One upright shaft ties a pipette stand together and is the axle of its head. Heights are from the top of a 2.5 mm steel plate on which it stands, held by an M6 x 12 bolt from below with a 0.5 mm washer, at 5 N m. A 10.1 mm bore guides it at 37.5 mm. Two plastic bushes, bored 10.25 mm, turn on it between 205 and 257 mm. A handle with an M6 female thread 12.7 mm long screws on by hand at about 1 N m, and must stop dead at 282 mm. The handle is pulled up with 60 N, and a push on the head bends the shaft with 855 N mm. It is wiped and washed with water and cleaner. Ten thousand a year, at low cost.

The bores all suit a 10 mm shaft, and bright drawn h9 bar is already round and smooth enough to run in plastic bushes. I leave that surface as drawn and machine only the ends, close to the collet, which keeps a 294 mm part cheap. 11SMnPb30 turns and threads quickly; nickel plating protects it.

The lower end is tapped M6, 14 mm deep, and the bolt enters 9 mm. The upper end is turned to an M6 stud 12 mm long. The step from 10 mm makes the shoulder at 282 mm on which the handle stops. A relief groove 2 mm wide and 4.6 mm across lets the handle's thread reach the shoulder.

Strength is ample: 855 N mm on a 10 mm bar is 9 MPa, and 60 N in the groove is 3.6 MPa. Screwing the handle tight loads the groove more: 1 N m on M6 pulls with about 1000 / (0.2 x 6) = 830 N, which is 50 MPa, and adds at most 52 MPa of shear. Together they count as about 105 MPa, and the drawn bar yields above 400 MPa. Chamfers at the upper end help it through the bores; the one at the lower end only takes off the sharp edge.

CAD program (CadQuery, mm):

```python
"""Spindle. One bar from the ballast plate to the handle: tapped M6 below, with an M6 stud above"""

import cadquery as cq

LEAD_IN = 0.5
THREAD = 6
TAP_DRILL = 5
SPINDLE_D, SPINDLE_L, SPINDLE_CHAMFER = 10, 282, 0.3
TAP_DEPTH, DRILL_DEPTH, DRILL_POINT = 14, 18, 1.5
STUD_L, STUD_CHAMFER, RELIEF_D, RELIEF_W = 12, 0.7, 4.6, 2

r, thread, root, top = SPINDLE_D / 2, THREAD / 2, RELIEF_D / 2, SPINDLE_L + STUD_L
spindle = (
    cq.Workplane("XZ")
    .polyline([
        (thread, 0), (r - SPINDLE_CHAMFER, 0), (r, SPINDLE_CHAMFER), (r, SPINDLE_L - LEAD_IN), (r - LEAD_IN, SPINDLE_L),
        (root, SPINDLE_L), (root, SPINDLE_L + RELIEF_W), (thread, SPINDLE_L + RELIEF_W), (thread, top - STUD_CHAMFER),
        (thread - STUD_CHAMFER, top), (0, top), (0, DRILL_DEPTH + DRILL_POINT), (TAP_DRILL / 2, DRILL_DEPTH),
        (TAP_DRILL / 2, TAP_DEPTH), (thread, TAP_DEPTH),
    ])
    .close()
    .revolve(360, (0, 0, 0), (0, 1, 0))
)

result = spindle
```
